At its rear a telescopic crane boom hangs between two heel plates, whose inner faces are 100 mm apart. Design the piece that closes the gap behind them and keeps the plates square while slewing twists the boom, with up to 2.5 kN m. From the boom's pivot, x along the boom and z square to it, the plates' rear edge runs from (100, 244) through (33, 215) towards (−59, −67). The boom tube starts at x 105. A cylinder's eye of 17 mm radius sits at (62, 197) and must stay clear. Hoses and leads come up from the pivot into the heel and need the space below z 80. It stands in the rain; the yearly number is 150.

Two plates joined only by pins would lean over when the boom is pushed sideways; a web welded along both edges ties them into a box. I cut it from 3.04 mm S355 and fold it once by 48°, so that one piece follows the bend in the plates' rear edge without a seam.

It is 100 mm wide, to fit between the plates, with legs of about 72 and 128 mm. Its outer face lies 3.5 to 4 mm inside the plates' edge, which leaves a ledge for a fillet weld on each side.

The upper leg ends at x 102, just short of the boom tube. The lower leg ends at z 90 and leaves the heel open below for the hoses. Inside, the cylinder's eye has about 4 mm of clearance to the upper leg, so a thicker plate or a deeper inset would use up the room.

CAD program (CadQuery, mm):

```python
"""Heel back."""

import math
import cadquery as cq

T3 = 3.04
BEND_RADIUS = 4
WIDTH = 100


def polar(radius, angle, centre=(0, 0)):
    return (centre[0] + radius * math.cos(math.radians(angle)), centre[1] + radius * math.sin(math.radians(angle)))


def heading(a, b):
    return math.degrees(math.atan2(b[1] - a[1], b[0] - a[0]))


top, bend, bottom = (102, 241), (36, 212), (-4, 90)
before, after = heading(top, bend), heading(bend, bottom)
inner_bend = polar(T3 / math.cos(math.radians((after - before) / 2)), (before + after) / 2 + 90, bend)

result = (
    cq.Workplane("XZ")
    .polyline([top, bend, bottom, polar(T3, after + 90, bottom), inner_bend, polar(T3, before + 90, top)])
    .close()
    .extrude(WIDTH / 2, both=True)
    .edges(cq.selectors.NearestToPointSelector((bend[0], 0, bend[1])))
    .fillet(BEND_RADIUS + T3)
    .edges(cq.selectors.NearestToPointSelector((inner_bend[0], 0, inner_bend[1])))
    .fillet(BEND_RADIUS)
)
```
